This shell closes the back of a tabletop robot's body, 20,000 a year, indoors. From the middle of the seam, with x to the right seen from the front, z up and depths along the body, the front shell ends in a 149 x 132 mm outline with 28 mm corners and a 2.2 mm wall; its four screw bosses, with 2.3 mm pilots, end 89 mm ahead of the seam at x ±59.5, z ±43, and its roof has a 42 mm wide neck slot, free from 19 mm ahead of the seam back to it. A steel spine lies 10.5 mm ahead of the seam with M3 standoffs, 4.2 mm thick, at x ±52, z -19 and +29, which hold a backpack against this shell 19 mm behind the seam; a power socket with an 8 mm neck sits at x -38, z -41, and a finger must reach plugs behind x 25, z 21. A processor's heat sink, 24 mm square, needs air at x -16, z 30. On the left the front has a slot for the arm, open to the seam from z -13 to +19. This shell carries the two plates that close the slot's end, both 35 mm high with their middle at z 3: a wall 15 mm wide and 2 mm thick, just behind the seam from x -72 to -57, and a screen 13 mm wide and 1 mm thick, which runs on from there inward and forward, at 42° to the seam.

I mould it in ABS with a 2.2 mm wall to match the front, and 1° of draft toward the seam. The shell is only 19 mm deep, but the front's bosses end 89 mm ahead of it. So four hollow posts, 11.6 mm across at the tip, reach forward to them. A 13 mm screw sinks down each 8.4 mm well and bears on a 2.4 mm floor. The tool makes the wells with long pins that meet the core there.

Four more bosses stand on the spine around its standoffs, so the backpack's screws clamp against steel and don't bend the shell.

Four 2 mm tongues reach 3 mm into the front and line up the seam. A fifth, on the roof, fills the neck slot behind the hinge. The back has an 8.2 mm hole for the socket, a 30 x 34 mm window for the finger, and seven vent slots. Inside, two ribs, 1.5 mm thick at the back, carry the arm slot's end wall and screen, which are bonded to their edges.

The model, in FreeCAD:

```python
"""Body rear. The middle of the seam lies at (0, 292, 109); y runs to the back, z up."""

import math
import FreeCAD as App
import Part
from FreeCAD import Vector

WALL, THIN, DRAFT = 2.2, 2.0, 1.0  # the shell's wall, the slot's end wall, degrees
SEAM = 0.15  # play between two mouldings
LARGE_CLEAR = 3.2
M3_CLEAR = 3.4
BODY_W, BODY_H, BODY_R, BODY_Z = 149, 132, 28, 109
BODY_SEAM, BODY_BACK, BACK_EDGE = 292, 311, 18
SLOT_Z = 112
END_WALL, SCREEN, SCREEN_TURN, END_H = (15, THIN), (13, 1), -42, 35  # the white wall at the slot's rear end, and the dark screen beside it
BODY_SCREWS, BODY_POST_Y = [(x, BODY_Z + z) for x in (-59.5, 59.5) for z in (-43, 43)], 203
JACK_AT = (-38, 68)  # 5.5 x 2.1 barrel socket
SPINE_Y = 281.5
SPINE_TOP = 171.5
CLINCH_HOLE = 4.2
PACK_BOSS = 8.4  # the body's bosses go over the standoffs and stand on the spine
PACK_SCREWS = [(x, z) for x in (-52, 52) for z in (90, 138)]
MAIN_Z = 142
PLUG_WINDOW = (30, 34, 6, (25, 130))  # with the backpack held off, a finger reaches the speaker's and the board camera's sockets through it
NECK_Y = 262
NECK_OPENING = (40, 22)


def polar(r, angle, at=(0, 0)):
    return at[0] + r * math.cos(math.radians(angle)), at[1] + r * math.sin(math.radians(angle))


def rounded(w, h, r, at, y):
    """A rectangle's wire in x and z, at y."""
    x0, x1, z0, z1 = at[0] - w / 2, at[0] + w / 2, at[1] - h / 2, at[1] + h / 2
    if not r:
        return Part.makePolygon([Vector(x, y, z) for x, z in ((x0, z0), (x1, z0), (x1, z1), (x0, z1), (x0, z0))])
    k = r * (1 - math.sqrt(0.5))
    curves = [
        Part.LineSegment(Vector(x0 + r, y, z0), Vector(x1 - r, y, z0)),
        Part.Arc(Vector(x1 - r, y, z0), Vector(x1 - k, y, z0 + k), Vector(x1, y, z0 + r)),
        Part.LineSegment(Vector(x1, y, z0 + r), Vector(x1, y, z1 - r)),
        Part.Arc(Vector(x1, y, z1 - r), Vector(x1 - k, y, z1 - k), Vector(x1 - r, y, z1)),
        Part.LineSegment(Vector(x1 - r, y, z1), Vector(x0 + r, y, z1)),
        Part.Arc(Vector(x0 + r, y, z1), Vector(x0 + k, y, z1 - k), Vector(x0, y, z1 - r)),
        Part.LineSegment(Vector(x0, y, z1 - r), Vector(x0, y, z0 + r)),
        Part.Arc(Vector(x0, y, z0 + r), Vector(x0 + k, y, z0 + k), Vector(x0 + r, y, z0)),
    ]
    return Part.Wire([c.toShape() for c in curves])


def oval(length, width, at, y):
    """An upright slot's wire in x and z, at y."""
    x, z, r, half = at[0], at[1], width / 2, (length - width) / 2
    curves = [
        Part.LineSegment(Vector(x + r, y, z - half), Vector(x + r, y, z + half)),
        Part.Arc(Vector(x + r, y, z + half), Vector(x, y, z + half + r), Vector(x - r, y, z + half)),
        Part.LineSegment(Vector(x - r, y, z + half), Vector(x - r, y, z - half)),
        Part.Arc(Vector(x - r, y, z - half), Vector(x, y, z - half - r), Vector(x + r, y, z - half)),
    ]
    return Part.Wire([c.toShape() for c in curves])


def prism(points, way):
    """A polygon extruded along a vector."""
    return Part.Face(Part.makePolygon(points + points[:1])).extrude(way)


def pad(w, h, r, at, y, height, draft):
    """A rectangle extruded from y, either way; heights count toward the front. It narrows by the draft, or widens if that is negative."""
    inset = abs(height) * math.tan(math.radians(draft))
    far = rounded(w - 2 * inset, h - 2 * inset, r - inset if r else 0, at, y - height)
    return Part.makeLoft([rounded(w, h, r, at, y), far], True, True)


def post(y, at, d, height, draft=0.0):
    """A round post from y, either way; it narrows by the draft, or widens if that is negative."""
    foot, way = Vector(at[0], y, at[1]), Vector(0, -math.copysign(1, height), 0)
    far = d / 2 - abs(height) * math.tan(math.radians(draft))
    if draft:
        return Part.makeCone(d / 2, far, abs(height), foot, way)
    return Part.makeCylinder(d / 2, abs(height), foot, way)


def boss(y, at, d, pilot, height):
    """A screw boss from its tip at y to the wall that carries it, cored all the way."""
    return post(y, at, d, height, -0.5).cut(post(y, at, pilot, height, 0.5))


def block(x0, x1, y0, y1, z0, z1):
    return Part.makeBox(x1 - x0, y1 - y0, z1 - z0, Vector(x0, y0, z0))


def body_half(inset=0.0):
    """The rear of the body, from the seam."""
    depth = BODY_BACK - BODY_SEAM - inset
    solid = pad(BODY_W - 2 * inset, BODY_H - 2 * inset, BODY_R - inset, (0, BODY_Z), BODY_SEAM, -depth, DRAFT)
    edges = [e for e in solid.Edges if e.CenterOfMass.y > BODY_SEAM + depth - 0.01]
    return solid.makeFillet(BACK_EDGE - inset, edges)


def neck_slot(start, play=0.0):
    """The neck's opening runs back to the seam, so that the body's front comes off under the head"""
    x, lean = NECK_OPENING[0] / 2 - play, (BODY_SEAM - start) * math.tan(math.radians(DRAFT))
    corners = [(-x - 1, BODY_SEAM), (lean - x - 1, start), (x + 1 - lean, start), (x + 1, BODY_SEAM)]
    solid = prism([Vector(*c, SPINE_TOP - 2) for c in corners], Vector(0, 0, 10))
    return solid.makeFillet(3, [e for e in solid.Edges if e.CenterOfMass.y < start + 0.01 and e.BoundBox.ZLength > 1])


def neck_tongue():
    """It fills that slot behind the hinge"""
    top = BODY_Z + BODY_H / 2
    under = top - WALL
    drop = (BODY_SEAM - NECK_Y) * math.tan(math.radians(DRAFT))
    corners = [(NECK_Y, under + 0.3), (BODY_SEAM, under), (BODY_SEAM, top), (NECK_Y, top - drop)]
    wedge = prism([Vector(-30, *c) for c in corners], Vector(60, 0, 0))
    return neck_slot(NECK_Y + NECK_OPENING[1] / 2, SEAM).common(wedge)


def body_wells():
    return [post(BODY_POST_Y + 2.4, at, 8.4, BODY_POST_Y - BODY_BACK - 2, -0.5) for at in BODY_SCREWS]


def vent_slots(y, depth):
    return [Part.Face(oval(26, 2.6, (x, MAIN_Z - 2), y)).extrude(Vector(0, -depth, 0)) for x in range(-30, 7, 6)]


END_EDGE = (END_WALL[0] + WALL + SEAM - BODY_W / 2, BODY_SEAM)


def end_ribs():
    """The slot's end wall and its screen are bonded to their edges"""
    near, far = (polar(SCREEN[1], SCREEN_TURN + 90, polar(along, SCREEN_TURN, END_EDGE)) for along in (SEAM, SEAM + SCREEN[0]))
    seat = BODY_SEAM + END_WALL[1]
    corners = [(-BODY_W / 2, seat), (near[0], seat), near, far, (far[0] + 0.3, BODY_BACK), (-BODY_W / 2, BODY_BACK)]
    shape = prism([Vector(*c, SLOT_Z - END_H) for c in corners], Vector(0, 0, 2 * END_H))
    return [pad(BODY_W, 1.5, 0, (0, SLOT_Z + z), BODY_BACK, BODY_BACK - SPINE_Y, 0.5).common(shape) for z in (-12, 12)]


tongues = [(side, BODY_Z + z) for side in (-1, 1) for z in (-26, 26)]  # they line up the seam
parts = [pad(3.4, 8, 0, (x * (BODY_W / 2 - WALL - 0.5), z), BODY_SEAM, -14, -0.6) for x, z in tongues]
parts += [post(BODY_POST_Y, at, 11.6, BODY_POST_Y - BODY_BACK, -0.5) for at in BODY_SCREWS]
parts += [boss(SPINE_Y, at, PACK_BOSS, CLINCH_HOLE + 0.3, SPINE_Y - BODY_BACK) for at in PACK_SCREWS] + end_ribs()
inside = parts[0].multiFuse(parts[1:])
inside = inside.common(body_half(WALL / 2).fuse(block(-70, 70, BODY_POST_Y, BODY_SEAM, 50, 170)))

shell = body_half().cut(body_half(WALL))
shell = shell.fuse(inside).removeSplitter()
shell = shell.multiFuse([pad(2, 8, 0, (x * (BODY_W / 2 - WALL - 1.2), z), BODY_SEAM, 3, DRAFT) for x, z in tongues] + [neck_tongue()])
holes = body_wells()
holes += [post(BODY_POST_Y, at, LARGE_CLEAR, -3) for at in BODY_SCREWS]
holes += [post(BODY_BACK, at, d, 3) for at, d in [(JACK_AT, 8.2)] + [(at, M3_CLEAR) for at in PACK_SCREWS]]
holes += [*vent_slots(BODY_BACK, 3), Part.Face(rounded(*PLUG_WINDOW, BODY_BACK)).extrude(Vector(0, -3, 0))]
for hole in holes:
    shell = shell.cut(hole)

result = shell.removeSplitter()
Part.show(result)
```
